- Encloses the servo motor that stands out of a robot's elbow, with its plugs, against coolant mist and chips.
- Datum: motor axis, on the housing's flat face; x to the rear, z up.
- Motor: 79 mm square, its corners cut back by 14 mm for its screws, standing 104 mm out of the face. Its last 27 mm are round, 69 mm in diameter.
- Its sockets reach to x = -54, and the opening for the leads to x = -59, between z = -30 and 30, with corners rounded by 8 mm.
- The face has room for a rim from x = -92 to 76 and z = -62 to 60, but its lower front corner is cut away at a slant. From x = -95 forward, the housing's gearbox stands 72 mm out of the face.
- M4 threads at (-5, 52.5), (67.5, 0) and (0, -51).
- A foam strip, 2 mm thick when squeezed, lies under the rim.
- It swings with the arm. 400 a year.

The motor's length makes this a deep, narrow cup. It is moulded in PC-ABS with a 2.5 mm wall, light enough to swing with the elbow, in a two-plate mould.

The height is 112 mm. On its foam that leaves 7.5 mm beyond the motor's end. Draft is 1 degree, which takes 2 mm from each side over that depth.

The rim runs from x = -90 to 72, round the sockets and the leads' opening, and its lower front edge is slanted to follow the face. At the opening's lower corner that edge is tight: 0.4 mm of the 2.5 mm wall hangs over the hole. Moved out by 1 mm before the mould is cut, the wall bears in full, and the face has room for it.

Three wells, 13 mm wide, lead the screws down to 3 mm pads. The one at z = -51 is the tight spot: with its wall it comes within 2.5 mm of the motor at the rim, and a little over 1 mm where the square body ends. The top edge is rounded by 16 mm.

CAD program (build123d, mm):

```python
"""Elbow motor cover.

Its rim lies on z = 0, 2 mm off the housing's face, and z points away from the housing. x is the brief's x, and y is the brief's z.
"""

import math
from typing import NamedTuple
from build123d import *

class Cover(NamedTuple):
    """A moulded cup on z = 0. What lies outside the outline "within" is left open; left of the crease, its top falls away."""

    outline: list
    height: float
    crown: float
    screws: list
    draft: float = 2
    wall: float = 2.5
    within: list = None
    shut_off: float = 2.5
    crease: tuple = None


DRAFT = 1.5
COVER_PAD, COVER_HOLE, COVER_FALL, COVER_WELL, WELL_FOOT = 3, 5, 18, 13, 1.2
J3_COVER = Cover([(72, 61, 36), (-90, 53, 22), (-90, 6, 24), (-32, -58, 30), (72, -50, 36)], 112, 16, [(-5, 52.5), (67.5, 0), (0, -51)], draft=1)


class Side(NamedTuple):
    """A flat face of a piece: out is its normal, and points on it are given along u and v."""

    origin: Vector
    out: Vector
    u: Vector
    v: Vector

    def point(self, u=0, v=0, depth=0):
        return self.origin + self.u * u + self.v * v - self.out * depth

    def at(self, u=0, v=0, depth=0):
        """A place on the face, with z along the normal and y along v."""
        return Plane(self.point(u, v, depth), self.v.cross(self.out), self.out).location

    def shifted(self, u=0, v=0, depth=0):
        return self._replace(origin=self.point(u, v, depth))

    def turned(self, angle):
        """With u turned toward v."""
        c, s = math.cos(math.radians(angle)), math.sin(math.radians(angle))
        return self._replace(u=self.u * c + self.v * s, v=self.v * c - self.u * s)

    def back(self, depth=0):
        """The opposite face of a wall of that thickness."""
        return Side(self.point(0, 0, depth), -self.out, self.u, self.v)


def side(way, level=0, lean=0):
    """The face that looks along way ("+X", "-Y", ...) at that coordinate; u and v are the other two. It leans in as v rises."""
    axes = {"X": Vector(1, 0, 0), "Y": Vector(0, 1, 0), "Z": Vector(0, 0, 1)}
    axis = axes.pop(way[1])
    out, (u, v), tilt = axis * int(way[0] + "1"), axes.values(), math.radians(lean)
    return Side(axis * level, out * math.cos(tilt) + v * math.sin(tilt), u, v * math.cos(tilt) - out * math.sin(tilt))


def outline(corners, inset=0):
    """The sketch of an outline."""
    with BuildSketch(mode=Mode.PRIVATE) as sketch:
        points = [corner[:2] for corner in corners]
        clockwise = sum(a[0] * b[1] - a[1] * b[0] for a, b in zip(points, points[1:] + points[:1])) < 0
        Polygon(*(points[::-1] if clockwise else points), align=None)
        for u, v, r in corners:
            if r:
                fillet(sketch.vertices().sort_by_distance((u, v, 0))[0], r)
        if inset:
            offset(amount=-inset, kind=Kind.INTERSECTION)
    return sketch.sketch


def mound(face, corners, height, draft=DRAFT, crown=0, inset=0):
    """An outline raised from a face with draft, its top edge rounded."""
    hand = round(face.u.dot(face.v.cross(face.out)))
    with BuildPart(mode=Mode.PRIVATE) as raised:
        extrude(outline([(hand * u, v, r) for u, v, r in corners], inset), height, taper=draft)
        if crown:
            fillet(raised.faces().sort_by(Axis.Z)[-1].edges(), crown)
    return face.at() * raised.part


def drum(face, at, d, height, draft=DRAFT, crown=0):
    """A round boss on a face."""
    with BuildPart(mode=Mode.PRIVATE) as boss:
        add(spun([(0, 0), (d, 0), (d - 2 * height * math.tan(math.radians(draft)), height), (0, height)]))
        if crown:
            fillet(boss.faces().sort_by(Axis.Z)[-1].edges(), crown)
    return face.at(*at) * boss.part


def spun(points):
    """The solid of revolution about z through points (diameter, z)."""
    points = [p for p, before in zip(points, points[-1:] + points) if p != before]
    return Solid.revolve(Face(Wire.make_polygon([(d / 2, 0, z) for d, z in points])), 360, Axis.Z)


def stepped(steps, start=0):
    """Points (diameter, z) of steps (diameter, z of its end)."""
    starts = [start] + [z for _, z in steps]
    return [p for (d, end), begin in zip(steps, starts) for p in ((d, begin), (d, end))]


def rod(steps, start=0, hole=0):
    return spun([(hole, start), *stepped(steps, start), (hole, steps[-1][1])])


def holes(face, spots, d, depth):
    """Plain holes through a wall of that depth."""
    add([face.at(*spot) * rod([(d, 0)], -depth) for spot in spots], mode=Mode.SUBTRACT)


def facet(cover):
    """The plane that falls from the crease in a cover's top."""
    start, end = [Vector(*at, cover.height) for at in cover.crease]
    return Plane(Plane(start, end - start).location * Rot(-COVER_FALL, 0, 0))


def screw_well(cover):
    with BuildPart(mode=Mode.PRIVATE) as well:
        add(drum(side("+Z", COVER_PAD), (0, 0), COVER_WELL, cover.height, -1))
        fillet(well.faces().sort_by(Axis.Z)[0].edges(), WELL_FOOT)
    return well.part


def sharp_edges(part):
    """The edges at which the surface turns by more than 30 degrees."""
    normals = {}
    for face in part.faces():
        for edge in face.edges():
            normals.setdefault(edge, []).append(face.normal_at(edge @ 0.5))
    return [edge for edge, pair in normals.items() if pair[0].get_angle(pair[-1]) > 30]


def cover_skin(cover):
    """A cover's outer body, with a pad and a well for each screw."""
    rim = side("+Z")
    with BuildPart(mode=Mode.PRIVATE) as skin:
        add(mound(rim, cover.outline, cover.height, cover.draft, cover.crown))
        if cover.crease:
            split(bisect_by=facet(cover), keep=Keep.BOTTOM)
        add([Pos(*at) * screw_well(cover) for at in cover.screws], mode=Mode.SUBTRACT)
        add([drum(rim, at, 16, COVER_PAD) for at in cover.screws if not outline(cover.outline).face().is_inside(at)])
        if cover.within:
            add(mound(rim, cover.within, cover.height + 1, cover.shut_off), mode=Mode.INTERSECT)
    return skin.part


def cover_room(cover):
    """The room under a cover. Its corners are rounded with half the wall."""
    rim = side("+Z")
    with BuildPart(mode=Mode.PRIVATE) as room:
        add(mound(rim, cover.outline, cover.height - cover.wall, cover.draft, cover.crown - cover.wall, cover.wall))
        if cover.crease:
            split(bisect_by=facet(cover).offset(-cover.wall), keep=Keep.BOTTOM)
        add([drum(rim, at, COVER_WELL + 2 * cover.wall, cover.height, -1) for at in cover.screws], mode=Mode.SUBTRACT)
        fillet([edge for edge in sharp_edges(room.part) if (edge @ 0.5).Z > COVER_PAD], cover.wall / 2)
    return room.part


cover = J3_COVER

with BuildPart(mode=Mode.PRIVATE) as shell:
    add(cover_skin(cover))
    add(cover_room(cover), mode=Mode.SUBTRACT)
    holes(side("+Z", COVER_PAD), cover.screws, COVER_HOLE, COVER_PAD)

result = shell.part
```
